- Sliding jaw of a two-jaw gripper, carrying one finger; travel 4 mm outward.
- Datum: gripper centre line and guide floor, jaw closed.
- Guide: hard-coated aluminium, 10.4 mm wide. Three grooves a side at heights 1.3, 5.2 and 9.1 mm, 13.92 mm across their floors and 0.61 mm wide there, with 15° flanks. These are sizes before the coat, which grows 0.0125 mm.
- Drive: a wedge that rises 4.8 mm to open. Its two-faced wing is 7.9 mm wide, on a 3.5 mm web. At height 0.3 mm the faces are 7.1 and 10.5 mm out, and the wedge's core, as wide as the wing, reaches 3.7 mm out; all lean inward at 4:4.8.
- Cover plate: fixed over the wedge, its underside at 11.1 mm height; it reaches 8.6 mm out.
- Finger: seat at 12.5 mm height, two M3 at 13.25 and 25.25 mm out, with 5 mm centring sleeves.
- Underneath: a 6.5 x 3.8 mm switching cam, adjustable by 3.5 mm on an M2 x 10 spindle, locked by an M1.6 screw and a holder at the outer end.
- Load: 93 N grip, 47.5 mm above the seat; 250 N pressing.
- Open, it ends within 33 mm of the centre line.
- 6,000 a year, 10 million strokes.

Grip far above the guide makes this a tilting problem: 93 N x 55 mm = 5.1 Nm. The jaw therefore uses nearly all the length there is, 28.3 mm, and carries on all three ribs a side. That keeps the pressure at its end near 3.7 MPa.

I choose 16MnCr5, milled soft, case-hardened, then ground on flanks and crests and in the sleeve seats. The T-slot is cut by wire. A T-cutter could mill it soft, but the wheel to grind it, 8 mm across on a neck under 3.8 mm, soon wears round at its edges, and the wing has only 0.15 mm a side in the corners. The slot runs straight through, so a 0.2 mm wire cuts it soft and, after hardening, trims at most 0.05 mm a side, which leaves the case on. Ribs are 1.9 mm high. Only their flanks touch; the crests have 0.06 mm a side and the underside 0.2 mm. The flanks' play of 0.02 mm a side shrinks to 0.007 mm under the guide's coat, so each jaw is ground to fit its own coated housing and stays with it.

The slanted T-slot takes the wing with 0.02 mm play at each face, and hooks either side of its web let the wedge pull the jaw closed. The slot is 8.2 mm wide, which leaves walls of 0.9 mm, backed by the ribs. Lead-ins guide the wing in.

The cam's slot opens at the outer end, so it can be set with the jaw in place. A shoulder there takes the holder's heel.

The part in build123d (millimetres):

```python
"""Base jaw, as it stands when closed. X = 0 is the gripper's centre line; the guide floor lies at Z = 18.5."""

from collections import namedtuple
from math import radians, tan
from build123d import *

SIDES = (-1, 1)
PITCH = {1.6: 0.35, 2: 0.4, 3: 0.5, 4: 0.7, 5: 0.8}
DRILL_POINT = 140
Thread = namedtuple("Thread", "d depth drilled mouth")
Screw = namedtuple("Screw", "d length head_d head_h key")
JAW_STROKE = 4
PISTON_STROKE = 4.8
SLOPE = JAW_STROKE / PISTON_STROKE
LENGTH = 65
LEAD_IN = 0.3
FLOOR_Z = 18.5
JAW_WIDTH = 10
RIB_COUNT, RIB_PITCH, FIRST_RIB_Z = 3, 3.9, 19.8
RIB_HEIGHT, RIB_TIP, FLANK_ANGLE = 1.9, 0.6, 15
RIB_ZS = [FIRST_RIB_Z + k * RIB_PITCH for k in range(RIB_COUNT)]
CORE_RELIEF = 0.2  # the jaw's core and underside run clear
WEDGE_Z = 18.8
WEDGE_WIDTH = 7.9
WEB_WIDTH = 3.5
CORE_X = 3.7
WING_IN_X = 7.1
WING_OUT_X = 10.5
JAW_Z, JAW_TOP = FLOOR_Z + CORE_RELIEF, 31
JAW_INNER_X, JAW_STEP_X, JAW_OUTER_X = 0.2, 10, LENGTH / 2 - JAW_STROKE
JAW_STEP_Z = 29.4
TEE_WIDTH, NECK_WIDTH, WING_PLAY, HOOK_GAP = WEDGE_WIDTH + 0.3, WEB_WIDTH + 0.3, 0.02, 0.25
HOOK_TIP_Z = WEDGE_Z + (WING_IN_X - WING_PLAY - JAW_INNER_X) / SLOPE
FINGER_HOLE_PITCH = 12  # finger face: 2 x M3 with seats for 5 mm centring sleeves
FINGER_HOLE_XS = [(JAW_STEP_X + JAW_OUTER_X + i * FINGER_HOLE_PITCH) / 2 for i in SIDES]
FINGER_SLEEVE_D = 5
FINGER_SEAT_DEPTH = 2.25
JAW_THREAD = Thread(3, 6.5, 7.3, 3)
CAM_SLOT_X, CAM_SLOT_WIDTH, CAM_SLOT_HEIGHT, CAM_SLOT_R = 18.3, 6.8, 4, 1.1
CAM_Z, CAM_SCREW_Y, CAM_GAP, CAM_SIDE_GAP = JAW_Z + CAM_SLOT_HEIGHT / 2, 1.5, 0.1, 0.15
HOLDER_X = 24.7
HEEL = 0.8
SPINDLE_SEAT_D, SPINDLE_SEAT_DEPTH = 2.3, 1
CLAMP_THREAD = Thread(1.6, 2.6, 3.3, 1.6)
SPINDLE = Screw(2, 10, 0, 0, 0.9)


def guide_outline(top, gap=0, play=0, crest_play=0):
    """The ribbed section (Y, Z) of a jaw; with gap and plays, that of its channel."""
    flank = tan(radians(FLANK_ANGLE))
    core, crest = JAW_WIDTH / 2 + gap, JAW_WIDTH / 2 + RIB_HEIGHT + crest_play
    tip = RIB_TIP / 2 + play - crest_play * flank
    root = tip + (crest - core) * flank
    ribs = [p for z in RIB_ZS for p in ((core, z - root), (crest, z - tip), (crest, z + tip), (core, z + root))]
    half = [(core, JAW_Z - gap), *ribs, (core, top)]
    return half + [(-y, z) for y, z in reversed(half)]


def slope_band(inner, outer, low, high, base=0):
    """The strip (X, Z) between two wedge slopes that pass inner and outer at the height base."""
    return [(x - (z - base) * SLOPE, z) for x, z in ((inner, low), (outer, low), (outer, high), (inner, high))]


def holder_outline(side_gap=CAM_SIDE_GAP, gap=CAM_GAP):
    """The cam holder's section (Y, Z), with its heel on the clamp screw's side."""
    y, z = CAM_SLOT_WIDTH / 2 - side_gap, CAM_SLOT_HEIGHT / 2 - gap
    return [(-y, -z), (y + HEEL, -z), (y + HEEL, z, CAM_SLOT_R), (-y, z)]


def outline(corners, plane=Plane.XY):
    with BuildSketch() as sketch:
        Polygon(*[c[:2] for c in corners], align=None)
        for x, y, radius in (c for c in corners if len(c) > 2 and c[2]):
            fillet(sketch.vertices().sort_by_distance((x, y, 0))[0], radius)
    return plane * sketch.sketch


def turned(corners):
    with BuildPart() as part:
        revolve(outline(corners, Plane.XZ), Axis.Z)
    return part.part


def point_length(d):
    return d / 2 / tan(radians(DRILL_POINT / 2))


def bored(d, depth, lead_in=0):
    mouth = [(d / 2 + lead_in, 0)] if lead_in else []
    return turned([(0, 0), *mouth, (d / 2, lead_in), (d / 2, depth), (0, depth)])


def tapped(thread):
    core, lead_in = thread.d - PITCH[thread.d], (thread.mouth - thread.d) / 2
    mouth = [(thread.mouth / 2, 0)] if lead_in else []
    return turned([(0, 0), *mouth, (thread.d / 2, lead_in), (thread.d / 2, thread.depth), (core / 2, thread.depth),
                   (core / 2, thread.drilled), (0, thread.drilled + point_length(core))])


def holes(hole, along, mouths):
    """Sinks a hole into the piece being built, at each mouth."""
    with Locations(*[Plane(mouth, z_dir=along).location for mouth in mouths]):
        add(hole, mode=Mode.SUBTRACT)


DOWN = (0, 0, -1)
FORWARD = (0, 1, 0)
INWARD = (-1, 0, 0)
OUTWARD = (1, 0, 0)

with BuildPart() as jaw:
    extrude(outline(guide_outline(JAW_TOP), Plane.YZ.offset(JAW_INNER_X)), JAW_OUTER_X - JAW_INNER_X, dir=OUTWARD)
    chamfer(jaw.edges().filter_by(Plane.YZ), LEAD_IN)
    with Locations((0, 0, JAW_TOP)):
        Box(2 * JAW_STEP_X, JAW_WIDTH, 2 * (JAW_TOP - JAW_STEP_Z), mode=Mode.SUBTRACT)

    # Slanted T-slot: the wing's way, the neck between the hooks, and room for the wedge's core
    for inner, outer, width in ((WING_IN_X - WING_PLAY, WING_OUT_X + WING_PLAY, TEE_WIDTH),
                                (CORE_X, WING_IN_X, NECK_WIDTH), (-CORE_X, CORE_X + HOOK_GAP, TEE_WIDTH)):
        band = outline(slope_band(inner, outer, FLOOR_Z, JAW_TOP, WEDGE_Z), Plane.XZ)
        extrude(band, width / 2, both=True, mode=Mode.SUBTRACT)
    with BuildSketch(Plane.YZ.offset(JAW_INNER_X)):  # lead-in on the slot's walls and the hooks' tips
        with Locations((0, JAW_TOP)):
            Rectangle(TEE_WIDTH + 2 * LEAD_IN, 2 * (JAW_TOP - HOOK_TIP_Z + LEAD_IN))
    extrude(amount=LEAD_IN, taper=45, mode=Mode.SUBTRACT)

    finger_holes = [(x, 0, JAW_TOP) for x in FINGER_HOLE_XS]
    holes(tapped(JAW_THREAD), DOWN, finger_holes)
    holes(bored(FINGER_SLEEVE_D, FINGER_SEAT_DEPTH, LEAD_IN), DOWN, finger_holes)

    # Slot for the switching cam, with a shoulder for the holder's heel
    with BuildSketch(Plane.XY.offset(JAW_Z)):
        with Locations((JAW_OUTER_X, 0)):
            RectangleRounded(2 * (JAW_OUTER_X - CAM_SLOT_X), CAM_SLOT_WIDTH, CAM_SLOT_R)
    extrude(amount=CAM_SLOT_HEIGHT, mode=Mode.SUBTRACT)
    heel = outline(holder_outline(0, 0), Plane((HOLDER_X, 0, CAM_Z), x_dir=FORWARD, z_dir=OUTWARD))
    extrude(heel, JAW_OUTER_X - HOLDER_X, dir=OUTWARD, mode=Mode.SUBTRACT)
    holes(tapped(CLAMP_THREAD), INWARD, [(CAM_SLOT_X, CAM_SCREW_Y, CAM_Z)])
    holes(bored(CLAMP_THREAD.d, CAM_SLOT_R), OUTWARD, [(CAM_SLOT_X, CAM_SCREW_Y, CAM_Z)])
    holes(bored(SPINDLE_SEAT_D, SPINDLE.length), OUTWARD, [(CAM_SLOT_X - SPINDLE_SEAT_DEPTH, -CAM_SCREW_Y, CAM_Z)])

result = jaw.part
```
